Seal the joint between a flat housing top and a hollow connector stand on a coolant-sprayed servo motor. From the connector's axis, the stand's foot reaches 31.5 mm forward, 21.3 mm back and 21.3 mm to each side, with walls about 2.5 mm thick. Metal stops hold the gap at 0.8 mm; the four of them, each 4 × 2.5 mm, are centred 9.5 mm fore and aft and 17.55 mm to the sides. M3 screws pass on a 31.8 mm square. Three 2.1 mm leads come up through a sharp-edged housing slot, 26 mm across and 10 mm wide, centred 12 mm back. A ring terminal, 8.5 mm wide with a 4.2 mm barrel reaching 12.6 mm rearward, must lie on bare metal 23.5 mm forward and 10 mm to one side. 20,000 a year.

Nitrile resists coolant and oil, and a flat outline is cheapest cut from sheet on a steel-rule die. A 1 mm sheet in the 0.8 mm gap is squeezed by a fifth.

The outline is 53.4 × 43.2 mm, 0.3 mm past the foot on each side, so a slightly shifted gasket still fills the joint. Openings for the stops are 4.8 × 3.3 mm. They clear the metal by 0.4 mm and still leave 2.1 mm of rubber under the foot outside them.

The lead slot is 24 × 9 mm, smaller than the housing's. Its rubber edge stands 0.5 to 1 mm in front of the metal one, but guards the leads only at the slot's upper rim. The housing's wall is at least 4.5 mm thick there, and the sharp lower rim stays bare, where a live lead can chafe through. So the gasket alone is not enough, and the leads' designer is asked for a glass-fibre sleeve on each lead, of 2.5 mm bore and 25 mm long, laced in place where it passes the slot. It reaches 10 mm past either rim, and the three sleeves, each under 4 mm across, pass side by side through the gasket's 24 mm opening. The leads as drawn still lack these sleeves, and the motor must not be built without them. A 9.5 mm window with a 5 mm wide tail lets the terminal and its barrel down to the bare housing.

The model, in OpenSCAD:

```openscad
// Pedestal gasket. Its slot is narrower than the housing's, so that its edge keeps the leads off the upper rim of that slot.

$fn = 96;

CLEAR_3 = 3.4;  // clearance hole, M3
GASKET_T = 1;
LEAD_SLOT_Z = 114.5;  // the phase leads pass here; each still needs a glass-fibre sleeve
LEAD_SLOT_L = 26;
LEAD_SLOT_W = 10;
EARTH_X = -10;  // M4 earth screw under the pedestal's nose
EARTH_Z = 79;
POWER_Z = 102.5;
PEDESTAL_W = 42.6;
PEDESTAL_NOSE = 31.5;
PEDESTAL_R = 2;
STOP_X = 11.5;  // outer corner and size of four stops that stand on the bare housing
STOP_Y = 18.8;
STOP_L = 4;
STOP_W = 2.5;
WINDOW_D = 9.5;  // in the pedestal's gasket, round the earth terminal
WINDOW_W = 5;
WINDOW_L = 14.5;
POWER_SHELL = [41.3, 31.8, 34.9, 31.75, 2.8];  // size 22, 1 3/8-18 UNEF

module rounded_rectangle(l, w, r) {
    offset(r = r)
        square([l - 2 * r, w - 2 * r], center = true);
}

// Slot along y, by its overall length
module slot(l, w) {
    hull()
        for (s = [-1, 1])
            translate([0, s * (l - w) / 2])
                circle(d = w);
}

module gasket() {
    linear_extrude(GASKET_T)
        difference() {
            translate([(PEDESTAL_NOSE - PEDESTAL_W / 2) / 2, 0])
                rounded_rectangle(PEDESTAL_NOSE + PEDESTAL_W / 2 + 0.6, PEDESTAL_W + 0.6, PEDESTAL_R);

            // Power connector's screws
            for (x = [-1, 1], y = [-1, 1])
                translate([x, y] * POWER_SHELL[1] / 2)
                    circle(d = CLEAR_3);

            // Lead slot
            translate([POWER_Z - LEAD_SLOT_Z, 0])
                slot(LEAD_SLOT_L - 2, LEAD_SLOT_W - 1);

            // Earth terminal's window
            translate([POWER_Z - EARTH_Z, -EARTH_X]) {
                circle(d = WINDOW_D);
                translate([-WINDOW_L / 2, 0])
                    rounded_rectangle(WINDOW_L, WINDOW_W, 1);
            }

            // Stops
            for (x = [-1, 1], y = [-1, 1])
                translate([x * (STOP_X - STOP_L / 2), y * (STOP_Y - STOP_W / 2)])
                    rounded_rectangle(STOP_L + 0.8, STOP_W + 0.8, 0.5);
        }
}

gasket();
```
